This part carries the plates of a toy's salt water cell. Datum: top of the tank's cap, y up, x across; everything below leans 15° toward -x.

- It hangs in a cap slot 20.6 x 6.0 mm.
- Anode 17 x 14.4, cathode 15.3 x 12.7, both 0.5 thick and centred at y = -14. Tabs 5.6 wide reach y = 0.5, the anode's at x = -4, the cathode's at 4. Between them lies 1 mm felt, 17.2 x 14.6, pressed to 0.8, with a 5 mm tongue, centred at x = -2.2 before the lean, down to y = -26.
- Two metal clips, 6.4 wide and 0.3 thick, have 1.6 mm holes at (-4.4, 2.1) and (3.6, 2.1). They stay for life.
- A front plate 1.3 thick closes it, with 7 mm hooks at y = -14 that reach 1.2 behind its back.
- Brine stands at y = -19.3 to -23.3 and must not creep to the clips. The cathode needs air.
- A child changes the anode. 30,000 a year.

The plates differ in size, so a stepped recess sorts them: 15.6 wide for the cathode at the back, 17.4 for felt and anode in front. The felt overlaps the cathode all round and keeps the plates apart. The recess is open at the foot, so a child slides a new anode up into its clip.

Creeping brine is the main risk. Between the plates and the clips I cut a window right through, 3.8 high, and the tabs cross it in the open. Each clip has its own pocket, with a 1.2 wall between the poles. ABS melts cleanly, so a stud through each clip's hole is heat-staked over it. The studs are moulded straight, since heads 2.8 across would neither leave a plain mould nor pass a 1.6 hole. At 1.5 across and 2.45 tall, each holds the 4.3 mm³ that fill the hole and make a head 2.8 across and 0.65 high, its rim rounded by 0.4.

Three slots, 11 x 2, bring air to the cathode's back. The head is 25 wide and rests on the cap. Two rails on the back, 1.3 high, fill out the 4.4 body to 5.7 for the slot, and keep the hooks' tips from rubbing in it. The side edges are notched for the hooks.

CAD program (build123d, mm):

```python
"""Cell tray. x across, y up from the cap, z toward the front. The electrodes slide up their grooves into the contacts in its head."""

import math
from build123d import *

DRAFT = 1
FINE_DRAFT = 0.6  # ribs, cores and grooves
PLAY = 0.2
END_PLAY = 0.15
LEFT, RIGHT = -1, 1
CELL_W = 20
CELL_L = 27
CELL_SLANT = 15
HEAD_W, HEAD_H, HEAD_EYE_X, HEAD_EYE_D, CELL_SKIN = 25, 3.6, 10.4, 1.6, 1.3
WICK_X = -2.2
WICK_W = 5
PACK_W, PACK_Y0, PACK_Y1 = 17.4, -21.4, -6.6
ELECTRODE_T, FELT_T, FELT_SQUEEZE, FELT_MARGIN = 0.5, 1, 0.2, 0.9
TAB_X = 4
HOOK_Y = -14
HOOK_T = 0.85
HOOK_W = 7
RAIL_X, RAIL_H, RAIL_Y0, RAIL_RAMP_L = 6.7, 1.3, -25, 4
AIR_SLOT_YS, AIR_SLOT_L, AIR_SLOT_W = (-9, -12.2, -15.4), 11, 2
CONTACT_T = 0.3
CONTACT_W = 6.4
CONTACT_Y0 = -2.9
FOLD_Y = 2.6
JAW_BEND_R = 0.6
JAW_SLOPE = 10
STUD_Y = 2.1
STUD_D, STUD_H = 1.5, 2.45  # as moulded: melted down, it fills the contact's 1.6 hole and makes a head 2.8 across and 0.65 high, its rim rounded by 0.4
RIB_T = 1
PACK_T = 2 * ELECTRODE_T + FELT_T - FELT_SQUEEZE
TRAY_T = CELL_SKIN + PACK_T
HEAD_T = TRAY_T + CELL_SKIN
ANODE_Z, CATHODE_Z = TRAY_T - ELECTRODE_T, CELL_SKIN


def tan(degrees):
    return math.tan(math.radians(degrees))


def disc(diameter, at=(0, 0)):
    with BuildSketch() as outline:
        with Locations(at):
            Circle(diameter / 2)
    return outline.sketch


def panel(length, width, radius=0, at=(0, 0)):
    with BuildSketch() as outline:
        with Locations(at):
            RectangleRounded(length, width, radius) if radius else Rectangle(length, width)
    return outline.sketch


def figure(corners, radius=0, inset=0):
    """A polygon, drawn in by inset, with its corners rounded."""
    with BuildSketch() as outline:
        Polygon(*corners, align=None)
        if inset:
            offset(amount=-inset, kind=Kind.INTERSECTION)
        if radius:
            fillet(outline.vertices(), radius)
    return outline.sketch


def drafted(outline, start, end, lean=DRAFT, edge=0):
    """The outline extruded from z = start to z = end, its sides leaning in; edge rounds the far rim."""
    base = Plane((0, 0, start), z_dir=(0, 0, end - start))
    with BuildPart() as prism:
        extrude(outline.moved(Location((0, 0, start))), abs(end - start), dir=base.z_dir)
        if lean:
            draft([face for face in prism.faces() if abs(face.normal_at().Z) < 0.5], base, lean)
        if edge:
            fillet(prism.faces().sort_by(Axis(base.origin, base.z_dir))[-1].edges(), edge)
    return prism.part


def core_hole(diameter, mouth, floor):
    return drafted(disc(diameter), mouth, floor, FINE_DRAFT)


STANDING = (Align.CENTER, Align.CENTER, Align.MIN)


def slanted(corners):
    return [(x + y * tan(CELL_SLANT), y) for x, y in corners]


def strip(width, low, high, x=0, radius=0):
    """A band that runs along the cassette's slant."""
    return figure(slanted([(x - width / 2, low), (x + width / 2, low), (x + width / 2, high), (x - width / 2, high)]), radius)


def cassette_outline():
    half, notch = CELL_W / 2, WICK_W / 2 + 0.4
    body = [(-half, 0), (-half, -CELL_L), (WICK_X - notch, -CELL_L), (WICK_X - notch, 3.4 - CELL_L), (WICK_X + notch, 3.4 - CELL_L), (WICK_X + notch, -CELL_L), (half - 5, -CELL_L), (half, 4.2 - CELL_L), (half, 0)]
    with BuildSketch() as outline:
        Polygon(*slanted(body), (HEAD_W / 2, 0), (HEAD_W / 2, HEAD_H), (-HEAD_W / 2, HEAD_H), (-HEAD_W / 2, 0), align=None)
        fillet([v for v in outline.vertices() if abs(v.Y) > 1], 1)
    return outline.sketch


def air_slots():
    with BuildSketch() as slots:
        with Locations(*slanted([(0, y) for y in AIR_SLOT_YS])):
            SlotOverall(AIR_SLOT_L, AIR_SLOT_W)
    return slots.sketch


def jaw_length():
    """Of a jaw's straight part, from its fold down to where it just reaches the electrode's tab."""
    slope = math.radians(JAW_SLOPE)
    return (JAW_BEND_R * (1 + math.cos(slope)) - (JAW_BEND_R + CONTACT_T) * (1 - math.cos(slope)) - ELECTRODE_T) / math.sin(slope)


BITE_Y = FOLD_Y - jaw_length() * math.cos(math.radians(JAW_SLOPE)) - (2 * JAW_BEND_R + CONTACT_T) * math.sin(math.radians(JAW_SLOPE))  # where the jaws press
CONTACTS = [Location((side * TAB_X + BITE_Y * tan(CELL_SLANT), 0, level - CONTACT_T)) for side, level in ((LEFT, ANODE_Z), (RIGHT, CATHODE_Z))]
STUDS = [place * Location((0, STUD_Y, 0)) for place in CONTACTS]
HOOKS = [Location(slanted([(side * CELL_W / 2, HOOK_Y)])[0], 90 + side * 90 - CELL_SLANT) for side in (LEFT, RIGHT)]  # on the edges, x inward


cathode_w, foot = PACK_W - 2 * FELT_MARGIN, -CELL_L - 1
with BuildPart() as tray:
    add(drafted(cassette_outline(), 0, HEAD_T, FINE_DRAFT))
    with BuildPart(mode=Mode.SUBTRACT):
        add(drafted(strip(2 * CELL_W, foot, PACK_Y1), HEAD_T, TRAY_T - END_PLAY, 0))  # the clamp, with room to press it past its catch
        add(drafted(strip(PACK_W, foot, PACK_Y1), TRAY_T, CATHODE_Z + ELECTRODE_T, 0))  # felt and anode
        add(drafted(strip(cathode_w, foot, PACK_Y1), TRAY_T, CATHODE_Z, 0))  # the cathode
        add(drafted(strip(2 * CELL_W, foot, PACK_Y0 - RIB_T), TRAY_T, CATHODE_Z, 0))  # the open foot
        add(drafted(strip(cathode_w, PACK_Y1 - PLAY / 2, CONTACT_Y0), HEAD_T, 0, FINE_DRAFT))  # the tabs cross this window in the open: no brine creeps up to the contacts
        extrude(air_slots(), CELL_SKIN)
        with Locations(*HOOKS):  # the edges and side walls give way to the hooks
            add(drafted(panel(2 * HOOK_T + PLAY, HOOK_W + PLAY), TRAY_T, 0, 0))
            add(drafted(panel(2 * CELL_SKIN + 1, HOOK_W + PLAY), TRAY_T, CATHODE_Z + ELECTRODE_T, 0))
        for place in CONTACTS:  # a pocket for each, with a wall between the poles
            pocket = panel(CONTACT_W + 2 * PLAY, HEAD_H - CONTACT_Y0 + 1, 0, (place.position.X, (HEAD_H + CONTACT_Y0) / 2))
            add(drafted(pocket, HEAD_T, place.position.Z, FINE_DRAFT))
    with Locations(*STUDS):
        Cylinder(STUD_D / 2, STUD_H, align=STANDING)  # straight, to leave the mould and pass the contact's hole
    with Locations((0, HEAD_H / 2)), GridLocations(2 * HEAD_EYE_X, 0, 2, 1):
        add(core_hole(HEAD_EYE_D, HEAD_T, CELL_SKIN), mode=Mode.SUBTRACT)
    with BuildPart():  # rails on the back lead it into the cap and keep the barbs clear
        with BuildSketch(Plane.YZ):
            Polygon((RAIL_Y0, 0), (RAIL_Y0 + RAIL_RAMP_L, -RAIL_H), (HEAD_H - 1, -RAIL_H), (HEAD_H - 1, 0), align=None)
        extrude(amount=CELL_W, both=True)
        with BuildSketch():
            add([strip(RIB_T, foot, HEAD_H, side * RAIL_X) for side in (LEFT, RIGHT)])
        extrude(amount=-RAIL_H, mode=Mode.INTERSECT)

result = tray.part
```
